Two places in our robot need a plate that holds a pair of ball bearings down in their seat. One design should serve both, so 600 a year.

In each, the bearings are Ø26 outside and stand 0.25 mm proud of the face. Four M3 threads surround them on a 24 × 24 mm square. A lock nut turns with the shaft in the middle: its hexagon is 16 mm across flats, and it mustn't touch the plate.

One of the two seats holds a lifting screw, which pushes up against the plate with 475 N at full motor torque and, in a crash, an estimated 2.7 kN at the very most. There, four more screws lie deeper down on Ø38, midway between the M3 threads. A driver up to 6 mm thick has to reach them with the plate in place.

It should press on the outer rings only. A 22 mm bore leaves a 2 mm wide ring of contact on the Ø26 bearings, and clears the nut's hexagon, 18.5 mm over its corners, by about 1.8 mm all round.

The plate is 34 mm square and 3 mm thick, with 3.4 mm holes on the 24 mm square. Even 2.7 kN comes to only 675 N for each M3 screw. Because the bearings stand 0.25 mm proud, the plate clamps them before it can touch the face.

The deeper screws lie 19 mm from the centre, just outside the middle of each side at 17 mm. So a 7 mm hole there becomes a shallow round notch in the edge, 1.5 mm deep, and the driver passes. At the other seat the notches do no harm. Everything is a flat outline, so S700MC sheet is laser cut in one pass, notches included.

In common S235 the plate would be too weak for the worst crash. On each half of it the bearing pushes up with 1350 N, on average 8.3 mm from the middle, and the screws hold it at 12 mm. That bends the two narrow places between bore and notches, each 4.5 × 3 mm, with 5 N m in all, or about 370 MPa, where S235 yields at 235 MPa. So the plate is made of 3 mm S700MC sheet, which yields at 700 MPa, nearly twice that stress, and is laser cut just the same.

The model, in build123d:

```python
"""Bearing retainer, laser cut from S700MC sheet: S235 would yield in a crash. At the lifting screw, its notches lie over the four deeper screws."""

import math
from build123d import *

CLEAR = {3: 3.4, 4: 4.5, 5: 5.5, 6: 6.6, 8: 9, 10: 11}
CUT = Mode.SUBTRACT
CENTRE = [(0, 0)]


def circle_of(count, pcd, start=0, x=0):
    turns = [math.radians(start + 360 * k / count) for k in range(count)]
    return [(x + pcd / 2 * math.cos(t), pcd / 2 * math.sin(t)) for t in turns]


def grid(xs, ys):
    return [(x, y) for x in xs for y in ys]


def corners(half_x, half_y, x=0, y=0):
    return grid((x - half_x, x + half_x), (y - half_y, y + half_y))


SEAT_SHOULDER_D = 22
RETAINER_T = 3
RETAINER_HOLES = 12
RETAINER_EDGE = 5
NUT_PCD = 38
NUT_DRIVER = 7                               # lets the driver past to the deeper screws on NUT_PCD, which are tightened with this plate in place


def turned(profile, at=CENTRE, mode=Mode.ADD):
    """Revolves an outline of (diameter, z) about z, at each place."""
    outline = Face(Wire.make_polygon([(d / 2, 0, z) for d, z in profile]))
    with Locations(*at):
        add(Solid.revolve(outline, 360, Axis.Z), mode=mode)


def disc(d, z0, z1, at=CENTRE, mode=Mode.ADD):
    turned([(0, z0), (d, z0), (d, z1), (0, z1)], at, mode)


def hole(d, z0, z1, at=CENTRE):
    disc(d, z0, z1, at, CUT)


def block(x0, x1, y0, y1, z0, z1, r=0, mode=Mode.ADD, draft=0, plane=Plane.XY):
    """A rectangle, with corner radius r, drawn at z0 and extruded to z1; draft narrows it on the way."""
    with BuildSketch(plane.offset(z0)) as sketch:
        with Locations(((x0 + x1) / 2, (y0 + y1) / 2)):
            RectangleRounded(x1 - x0, y1 - y0, r) if r else Rectangle(x1 - x0, y1 - y0)
    extrude(sketch.sketch, amount=z1 - z0, taper=draft, mode=mode)


pitch = RETAINER_HOLES
bore = SEAT_SHOULDER_D
notches = circle_of(4, NUT_PCD)

half = pitch + RETAINER_EDGE
with BuildPart() as part:
    block(-half, half, -half, half, 0, RETAINER_T, RETAINER_EDGE - 1)
    hole(bore, 0, RETAINER_T)
    hole(CLEAR[3], 0, RETAINER_T, corners(pitch, pitch))
    for at in notches:
        hole(NUT_DRIVER, 0, RETAINER_T, [at])

result = part.part
```
